The open side frame of a clinic chair needs an outer cover that wipes clean. Measure from the centre of the lower front support, aft and up. Four round supports, 14 mm across, stand at (0, 0), (230, 0), (0, 80) and (245, 80) mm, and their ends are 35 mm outside the frame's outer face. On that face a rail's lower edge runs at +127 mm and a bar's upper edge at −22.5 mm. A corner post begins 73.5 mm forward. Behind the bar's end a 63 mm handwheel on a fore-and-aft axis, 35 mm below the datum and from 303 to 323 mm aft of it, must stay in reach. Keep within 45 mm of the frame's face. It takes knocks and disinfectant; 100 a year.

A shell half a metre long at 100 a year doesn't earn a steel mould, so it is vacuum-formed from ABS over a raised tool, with a 2 mm wall, and trimmed.

It is 37 mm deep, which puts its inner face on the supports; they are glued to it, so no screw shows. The rim laps 5 mm over the rail and 14.5 mm over the bar, and is trimmed 0.4 mm clear of the frame so that it doesn't rub the paint. The front edge stops 2.5 mm short of the post. The rear edge slopes, and leaves the handwheel open.

All walls lean by 12° or more, so the sheet releases easily. The 7 mm edge radius keeps it from thinning at the corners. The flat face still covers all four supports fully.

CAD program (CadQuery, mm):

```python
"""Left side panel. x points aft, y up, and z outward from the frame's outer face; the centre of the lower front support is at (-215, 255)."""

from math import hypot
import cadquery as cq

WALL, RIM_GAP = 2, 0.4
SIDE_PANEL = ([(-268, 218, 14), (62, 218, 20), (215, 387, 9), (-286, 387, 9)], (10, 24, 30, 8), 37, 7)


def inset(corners, by):
    """The corners of an anticlockwise outline whose sides have moved in, each by its own amount."""
    points = [cq.Vector(*c[:2]) for c in corners]
    ways = [(b - a).normalized() for a, b in zip(points, points[1:] + points[:1])]
    moved = []
    for k, c in enumerate(points):
        a, b = ways[k - 1], ways[k]
        turn = a.cross(b).z
        p = c + (b * by[k - 1] - a * by[k]) * (1 / turn)
        moved.append((p.x, p.y))
    return moved


def dome(rim, lean, depth, edge, wall=0, below=0):
    """A drafted body on z = 0 with round corners and edges; with wall, the room inside a shell of that shape."""
    low, high = -below, depth - wall
    foot, top = [inset(rim, [a * z / depth + wall * hypot(1, a / depth) for a in lean]) for z in (low, high)]
    body = (
        cq.Workplane("XY", origin=(0, 0, low))
        .polyline(foot).close()
        .workplane(offset=high - low)
        .polyline(top).close()
        .loft(ruled=True)
    )
    for corner, p, q in zip(rim, foot, top):
        middle = ((p[0] + q[0]) / 2, (p[1] + q[1]) / 2, (low + high) / 2)
        body = body.edges(cq.selectors.NearestToPointSelector(middle)).fillet(corner[2] - wall)
    return body.faces(">Z").edges().fillet(edge - wall)


cover = dome(*SIDE_PANEL).cut(dome(*SIDE_PANEL, wall=WALL, below=1))

# gap between the rim and the frame
result = cover.cut(cq.Workplane("XY", origin=(0, 0, RIM_GAP)).rect(1000, 1000).extrude(-10))
```
